Design the chest's right side panel, 2,000 a year. It carries one side of four drawers, each holding 10 kg, and, now and then, 267 N on an open one. Datum: inner face, front lower corner; (y back, z up), mm.

- Top and bottom boards, 736 apart: dowels at y 112 and 285, 7.5 behind the face; bottom screws at y 80 and 317, same depth; top cam bolts at those y, 6 behind the face, reaching 34.
- Corner posts: axes at y 0 and 397.
- Slide channels, 45 high: z 110, 292.5, 479, 661.5; Euro screws at y 52, 116, 244, 340, entering 9.
- Front rail: cam bolt (28, 374), dowel (25, 358).
- Back sheets: bolts y 385, z 72, 296, 440, 664; dowels y 388, z 40, 328, 408, 696.
- Three steel lock bars, 184.5 × 20 × 5, stacked upright at y 80 from z 45. They slide up 16, with pins facing the drawers.

Nearly everything in the chest meets this panel, so it must be flat, stable and accurately bored. I use 15 mm MDF, 397 × 736 mm, sawn, routed and painted.

The lock bars run in a housing 20.8 mm wide and 5.6 mm deep, which gives them 0.8 and 0.6 mm of play and leaves 9.4 mm of board. It is 569.5 mm long: three bars plus the 16 mm lift. The bars rest on its lower end, so its corners are relieved with 8 mm rounds to let a square bar sit down flat. Three of the slide channels cross the housing, one over each bar, and keep the bars in, so it needs no cover.

Holes for dowels, bolts and slide screws are 12 mm deep and leave 3 mm, so nothing shows outside. The top is drawn down by cams in two 15 mm bores, 34 mm below the upper edge on the inner face. The lower edge has dowel holes and screw pilots.

The part in OpenSCAD (millimetres):

```openscad
// Right side, lying with its inner face up at z = 0: the brief's y runs along -x here, and its z along y.

$fn = 96;

DEPTH = 450;
HEIGHT = 958;
BOARD = 15;  // top and bottom; the same for sides and drawer fronts
EAR_R = 26.5;
RAIL_T = 18;
RAIL_SETBACK = 16;
RAIL_BOLT = 6;  // from the rail's middle line
RAIL_DOWEL = -10;
BACK_Y = 379;
BACK_BOLT = 112;  // from a sheet's middle line
BACK_DOWEL = 144;
BACK_DOWEL_IN = 9;  // the dowels' depth under its inner face
JOINT_Y = [80, 317];  // cams above and screws below
DOWEL_Y = [112, 285];  // dowels
LEG_H = 190;
PAD_T = 2;
FRONT_H = 180.5;
GAP = 2;
MIDDLE_GAP = 6;
BOX_UP = 18;
SLIDE_Y = 17;
SLIDE_UP = 90;
CHANNEL_HOLES = [35, 99, 227, 323];
LOCK_Y = 80;
LOCK_ROOM = 16;  // the stack has room for one lift
BAR_L = 184.5;
PIN_GAP = 13;
PIN_UNDER = 3.5;
HOUSING_W = 20.8;
HOUSING_T = 5.6;
HOUSING_RELIEF = 8;
WEDGE_UP = 23;
CAM_D = 15;  // 15 mm cam, 34 from the edge
CAM_DEPTH = 9.5;
CAM_AXIS = 6;
CAM_EDGE = 34;
BOLT_HOLE = 7;
BOLT_PILOT = 4;
DOWEL_D = 8;
DOWEL_DEPTH = 21;
PILOT = 2.5;
EURO_PILOT = 5;
FACE_DEPTH = 12;
BOTTOM_PILOT = 28;
SIDE_D = DEPTH - 2 * EAR_R;
BASE_Z = PAD_T + LEG_H + BOARD;
TOP_Z = HEIGHT - BOARD;
SIDE_H = TOP_Z - BASE_Z;
BACK_LEVELS = [SIDE_H / 4, 3 * SIDE_H / 4];
BOX_LEVELS = [for (k = [0:3]) GAP + k * (FRONT_H + GAP) + (k > 1 ? MIDDLE_GAP - GAP : 0) + BOX_UP];  // over the bottom
STACK_UP = BOX_LEVELS * [1, 1, 1, 1] / 4 + WEDGE_UP - PIN_UNDER + PIN_GAP / 2 - 1.5 * BAR_L;
HOUSING_L = 3 * BAR_L + LOCK_ROOM;
RAIL_Y = RAIL_SETBACK + RAIL_T;  // its cam face
SIDE_BOLTS = concat(
    [[RAIL_Y - CAM_AXIS, SIDE_H / 2 + RAIL_BOLT]],
    [for (v = BACK_LEVELS, s = [-1, 1]) [BACK_Y + CAM_AXIS, v + s * BACK_BOLT]]
);
SIDE_DOWELS = concat(
    [[RAIL_Y - RAIL_T / 2, SIDE_H / 2 + RAIL_DOWEL]],
    [for (v = BACK_LEVELS, s = [-1, 1]) [BACK_Y + BACK_DOWEL_IN, v + s * BACK_DOWEL]]
);
EPS = 0.01;

// a bore down from z = 0
module hole(d, depth) {
    translate([0, 0, -depth])
        cylinder(d = d, h = depth + EPS);
}

module top_hole(x, z, d, depth) {
    translate([x, SIDE_H, z])
        rotate([-90, 0, 0])
            hole(d, depth);
}

module bottom_hole(x, z, d, depth) {
    translate([x, 0, z])
        rotate([90, 0, 0])
            hole(d, depth);
}

// x runs from the front edge to the rear, times the hand.
module side(hand) {
    difference() {
        translate([(hand - 1) * SIDE_D / 2, 0, -BOARD])
            cube([SIDE_D, SIDE_H, BOARD]);

        // inner face
        for (y = JOINT_Y)
            translate([hand * y, SIDE_H - CAM_EDGE, 0])
                hole(CAM_D, CAM_DEPTH);
        for (p = SIDE_BOLTS)
            translate([hand * p[0], p[1], 0])
                hole(BOLT_PILOT, FACE_DEPTH);
        for (p = SIDE_DOWELS)
            translate([hand * p[0], p[1], 0])
                hole(DOWEL_D, FACE_DEPTH);
        for (v = BOX_LEVELS, y = CHANNEL_HOLES)
            translate([hand * (SLIDE_Y + y), v + SLIDE_UP, 0])
                hole(EURO_PILOT, FACE_DEPTH);

        // top edge
        for (y = JOINT_Y)
            top_hole(hand * y, -CAM_AXIS, BOLT_HOLE, CAM_EDGE);
        for (y = DOWEL_Y)
            top_hole(hand * y, -BOARD / 2, DOWEL_D, DOWEL_DEPTH);

        // bottom edge
        for (y = DOWEL_Y)
            bottom_hole(hand * y, -BOARD / 2, DOWEL_D, DOWEL_DEPTH);
        for (y = JOINT_Y)
            bottom_hole(hand * y, -BOARD / 2, PILOT, BOTTOM_PILOT);
    }
}

// housing: the lock bars rest on its lower end, and the slides cross it and keep them in
module housing() {
    translate([-LOCK_Y, STACK_UP + HOUSING_L / 2, -HOUSING_T])
        linear_extrude(height = HOUSING_T + EPS) {
            square([HOUSING_W, HOUSING_L], center = true);
            for (i = [-1, 1], j = [-1, 1])
                translate([i * HOUSING_W / 2, j * HOUSING_L / 2])
                    circle(d = HOUSING_RELIEF);
        }
}

difference() {
    side(-1);
    housing();
}
```
